Behind each column of a floor-mounted lift stands a flat support plate, 170 mm wide, 15 mm thick and 950 mm high, which is too flexible against a push square to its face; two stiffeners per plate must cure that, 400 a year in all. The plate has M6 clearance holes in one line for each stiffener, at 50, 250, 450, 650 and 850 mm above the foot plate, and the foot plate has one M8 clearance hole for each, 33 mm behind the plate's rear face. The push puts 124 N m on the foot of one plate with its two stiffeners, and behind the plate they may reach back 53 mm before they leave the foot plate's edge.

Depth is what counts here, since stiffness grows with its cube. A 50 x 15 mm bar on edge stays inside the 53 mm allowed. Two of them raise the plate's stiffness from 48,000 to about 1.36 million mm⁴, provided that the screwed joint doesn't slip, and 124 N m then gives about 4 MPa at the outer edge.

The rib is sawn from 6061-T6 flat bar. The router cuts the foot, the top and a slope that takes 33 mm off the depth over the last 48 mm, where the bending moment is smaller.

Five M6 threads, 14 mm deep, lie in the front edge, and one M8 thread in the foot. The 15 mm thickness leaves 3.5 mm of metal on each side of that M8 thread. The rib runs the plate's full 950 mm, so the foot screw pulls it straight down onto the foot plate.

The part in FreeCAD (millimetres):

```python
"""Rib."""

import math
import FreeCAD as App
import Part
from FreeCAD import Vector

PY = Vector(0, 1, 0)
NZ = Vector(0, 0, -1)
PITCH = {3: 0.5, 4: 0.7, 5: 0.8, 6: 1, 8: 1.25, 10: 1.5, 16: 1.5, 20: 1.5}  # from M16: cable entry threads, EN 60423
FLANGE_T = 15
PLATE_T, BACK_H = 15, 950
RIB_DEPTH, RIB_CUT, RIB_DROP = 50, 33, 48
RIB_FOOT_Y, RIB_SCREW_ZS = -48, range(65, BACK_H, 200)
WASHER_T = 1.6
RIB_OUTLINE = [(0, 0), (0, BACK_H), (RIB_CUT - RIB_DEPTH, BACK_H), (-RIB_DEPTH, BACK_H - RIB_DROP), (-RIB_DEPTH, 0)]


def tapped(p, up, m, length, grip, sink, washer=0):
    depth = math.ceil(length - grip - washer + sink + 1.5 * PITCH[m])
    return Part.makeCylinder(m / 2, depth, p, -up)


RIB_HOLES = [tapped(Vector(0, 0, z - FLANGE_T), PY, 6, 20, PLATE_T, 7) for z in RIB_SCREW_ZS]
RIB_HOLES.append(tapped(Vector(0, RIB_FOOT_Y + PLATE_T, 0), NZ, 8, 20, FLANGE_T, 10.5, washer=WASHER_T))

corners = [Vector(-PLATE_T / 2, y, z) for y, z in RIB_OUTLINE]
rib = Part.Face(Part.makePolygon(corners + corners[:1])).extrude(Vector(PLATE_T, 0, 0))
rib = rib.cut(RIB_HOLES)

result = rib
Part.show(result)
```
